A steel dust strip, 41 mm wide and 0.1 mm thick, closes the top of a linear actuator and is held at each end by two M2.5 button screws, 9.5 mm either side of its centre line. This piece spreads their force across the strip's whole width, on a flat seat between ledges 41.6 mm apart. From the screws' line it has 3.5 mm to a fixed edge on one side and 4.8 mm to the nearest point of a moving cover on the other; it lies open to dust and cleaning cloths, and 3,000 are needed a year.

The strip is so thin that screw heads alone would hold it at two spots and let its edges lift. A flat bar as wide as the strip, 41 mm, presses on all of it and still drops between the ledges with 0.3 mm on each side. It is 6.5 mm long, which leaves 0.25 mm to the fixed edge.

I cut it by laser from 1.2 mm sheet of 304, which needs no coating and no press tool. The two 2.9 mm holes clear the M2.5 screws. The corners are rounded to 1 mm so that they don't catch a cleaning cloth, and tumbling takes off the burr that could scratch the strip.

The part in CadQuery (millimetres):

```python
"""Strip clamp."""

import cadquery as cq

CLEARANCE = {2: 2.2, 2.5: 2.9, 3: 3.4, 4: 4.3}
STRIP_W = 41
CLAMP_L, CLAMP_T, CLAMP_X = 6.5, 1.2, 9.5


def pairs(*points):
    """Each point and its mirror image in x."""
    return [(side * x, v) for x, v in points for side in (1, -1)]


clamp = (
    cq.Workplane("XY")
    .box(STRIP_W, CLAMP_L, CLAMP_T, centered=(True, True, False))
    .edges("|Z")
    .fillet(1)
    .faces(">Z")
    .workplane(origin=(0, 0, CLAMP_T))
    .pushPoints(pairs((CLAMP_X, 0)))
    .hole(CLEARANCE[2.5])
)

result = clamp
```
